Pupils fit this tyre by hand to the driven wheel of a small indoor robot car. The car works out its travel from the wheel's turns, so the size over the tread matters.

- Outside diameter 65 mm.
- The plastic rim is 15 mm wide, with a seat 54 mm across and 2.6 mm wide at each edge. Between the seats a band 9.8 mm wide stands 1.1 mm high.
- The edge of a circuit board is 11.5 mm inboard of the wheel's middle plane.
- Load 2.6 N; driving force 0.85 N on a ramp, on smooth tables and floors.
- It must stay on the rim without glue when the car turns on the spot.
- 4,000 a year.

Grip on smooth floors and fitting by hand both call for soft rubber, so I press the tyre in natural rubber.

Its two beads are 52.8 mm across and stretch 2.3% onto the 54 mm seats. They sit either side of the rim's band, which stops them from walking sideways in a turn.

That stretch also pushes the tread out by about 0.5 mm all round. Moulded at 65 mm, the tyre measures about 66 mm on its rim, and the car goes about 1.5% further than it reckons. So I mould it at 64 mm: on its rim it measures 64 + 2 × 0.5 = 65 mm. That leaves 2.8 mm of tread over the hollow.

Between the beads the tyre is hollow, 9.8 mm wide and 2.8 mm deep. The band fills only 1.1 mm of that, so the tread, 2.8 mm thick, can give a little. The hollow needs a loose core in the mould. The cured tyre must stretch from 26.4 to 29.2 mm radius to come off it, about a tenth, which this rubber does easily.

Four grooves 0.7 mm deep run round the tread, with 40 cross grooves on each shoulder and staggered notches in the ribs between. The middle rib is left plain, because the mould's two plates part there.

The part in CadQuery (millimetres):

```python
"""Tyre."""

import cadquery as cq

SIDES = (-1, 1)  # of the middle plane, z = 0
WHEEL_W = 15
TYRE_D = 64  # as moulded: the rim stretches it to 65
TYRE_WALL, TYRE_HOLLOW, TYRE_STRETCH, TREAD_DEPTH, TREAD_BLOCKS = 2.6, 2.8, 0.6, 0.7, 40
TREAD_GROOVES = [(1.1, 0.7), (3.9, 0.9)]  # from the middle, wide
RIM_D = 54
BAND_W = WHEEL_W - 2 * TYRE_WALL


def rounded_outline(corners):
    """A sketch through corners (x, y, radius)."""
    points = [c[:2] for c in corners]
    outline = cq.Sketch().polygon(points + points[:1])
    for x, y, radius in corners:
        if radius:
            outline.reset().vertices(cq.selectors.NearestToPointSelector((x, y, 0))).fillet(radius)
    return outline.reset()


def both_sides(corners):
    """The corners on one side of the middle plane, in order, and their mirror images."""
    return corners + [(x, -y, r) for x, y, r in reversed(corners)]


r, half, bead = TYRE_D / 2, WHEEL_W / 2, RIM_D / 2 - TYRE_STRETCH
floor = r - TREAD_DEPTH
(inner_groove, _), (outer_groove, _) = TREAD_GROOVES
upper = [(bead + TYRE_HOLLOW, BAND_W / 2, 1), (bead, BAND_W / 2, 0.4), (bead, half - 0.3, 0.4), (r - 3, half + 0.05, 6), (r - 0.4, half - 0.2, 1.7), (r, outer_groove - 1, 0)]
shoulder_groove = (
    cq.Workplane("XZ")
    .polyline([(floor, outer_groove), (r + 1, outer_groove), (r + 1, half + 1), (floor - 1.4, half + 1), (floor - 0.3, half - 1.6)])
    .close()
    .extrude(0.6, both=True)
    .mirror("XY", union=True)
)

profile = rounded_outline(both_sides([(x, -z, radius) for x, z, radius in upper]))  # hollow under the tread
for z, wide in TREAD_GROOVES:
    profile.push([(r, z), (r, -z)]).rect(2 * TREAD_DEPTH, wide, mode="s").reset()

tyre = cq.Workplane("XZ").placeSketch(profile).revolve(360, (0, 0, 0), (0, 1, 0))
tyre = tyre.cut(
    cq.Workplane("XY")
    .polarArray(0, 0, 360, TREAD_BLOCKS)
    .eachpoint(lambda loc: shoulder_groove.val().moved(loc))
)
for side in SIDES:  # notches across the two ribs, in turn
    notches = (
        cq.Workplane("XY", origin=(0, 0, side * (inner_groove + outer_groove) / 2))
        .polarArray(r + 0.2, side * 180 / TREAD_BLOCKS, 360, TREAD_BLOCKS // 2)
        .box(2 * TREAD_DEPTH, 0.8, outer_groove - inner_groove, combine=False)
    )
    tyre = tyre.cut(notches)

result = tyre
```
